A transformer cabinet's two doors meet at an upright gap. The low-voltage (LV) door must open before the high-voltage (HV) door. A strip on the HV door's free edge has to ensure this, and close the gap. Depths are from the doors' front, distances from the middle of the 4 mm gap.

- The HV door's edge is folded 20 mm deep, and its inner face is 4 mm from the middle.
- The LV door is 20 mm deep. Its foam seal, 24 mm high when free, stands on its skin at 2 mm depth, 6 to 18 mm from the middle.
- A partition stands behind, at 25.5 mm depth.
- Two catches behind the LV door turn on 14 mm posts, 44 mm from the middle. Their noses reach to 20 mm, and hold the strip at 22 mm depth.
- Sill and header leave 1,380 mm of height.
- Outdoors; 300 a year.

To trap one door behind the other, the strip must cross the gap and lie behind the LV door. It is an angle of 2 mm DC01, laser-cut, folded once and welded inside the HV door's folded edge. If someone pulls the HV door first, the strip presses on the LV door from behind.

The long leg lies between 22 and 24 mm deep. That leaves 2 mm to the LV door's edge and 1.5 mm to the partition. It ends 32 mm from the gap's middle, which gives three things:

- 30 mm of overlap behind the LV door
- 12 mm under each catch's nose
- 5 mm of clearance to the catches' posts

The LV door's seal lands on its front and is squeezed by 4 mm.

The short leg overlaps the door's edge by 14 mm for the weld. At 1,370 mm long, the strip clears sill and header by 5 mm each.

CAD program (FreeCAD, mm):

```python
"""Door lip. On the HV door's free edge, behind the LV door, so that the LV door opens first.

x = 0 is the doors' inner face, 2 mm behind their front, and x points into the cabinet.
y = 0 is the middle of the gap, with the HV door at +y; z = 0 is halfway up the strip.
"""

import math

import FreeCAD as App
import Part
from FreeCAD import Vector

SHEET_T = 2
CAB_D = 590
DOOR_Z0 = 190
DOOR_Z1 = 1610
DOOR_GAP = 4
SKIN_X = -CAB_D + SHEET_T  # inner face of the doors
DOOR_LAP = 20
TRACK_Z0, TRACK_Z1 = DOOR_Z0 + DOOR_LAP, DOOR_Z1 - DOOR_LAP
LIP_X = -568
LIP_W = 32
BARRIER_GAP = 5

y, x = DOOR_GAP / 2 + 1.5 * SHEET_T, LIP_X - SKIN_X + SHEET_T / 2
half_length = (TRACK_Z1 - TRACK_Z0) / 2 - BARRIER_GAP

# The section of the sheet about its middle line; the inside radius is one thickness.
r_in, r_out = SHEET_T, 2 * SHEET_T
x0 = 2 * SHEET_T
z0 = -half_length
bend = Vector(x - SHEET_T / 2 - r_in, y - SHEET_T / 2 - r_in, z0)
diagonal = Vector(math.sqrt(0.5), math.sqrt(0.5), 0)

p1 = Vector(x0, bend.y + r_out, z0)
p2 = Vector(bend.x, bend.y + r_out, z0)
p3 = Vector(bend.x + r_out, bend.y, z0)
p4 = Vector(bend.x + r_out, -LIP_W, z0)
p5 = Vector(bend.x + r_in, -LIP_W, z0)
p6 = Vector(bend.x + r_in, bend.y, z0)
p7 = Vector(bend.x, bend.y + r_in, z0)
p8 = Vector(x0, bend.y + r_in, z0)

section = Part.Wire([
    Part.LineSegment(p1, p2).toShape(),
    Part.Arc(p2, bend + diagonal * r_out, p3).toShape(),
    Part.LineSegment(p3, p4).toShape(),
    Part.LineSegment(p4, p5).toShape(),
    Part.LineSegment(p5, p6).toShape(),
    Part.Arc(p6, bend + diagonal * r_in, p7).toShape(),
    Part.LineSegment(p7, p8).toShape(),
    Part.LineSegment(p8, p1).toShape(),
])
lip = Part.Face(section).extrude(Vector(0, 0, 2 * half_length))

result = lip
Part.show(result)
```
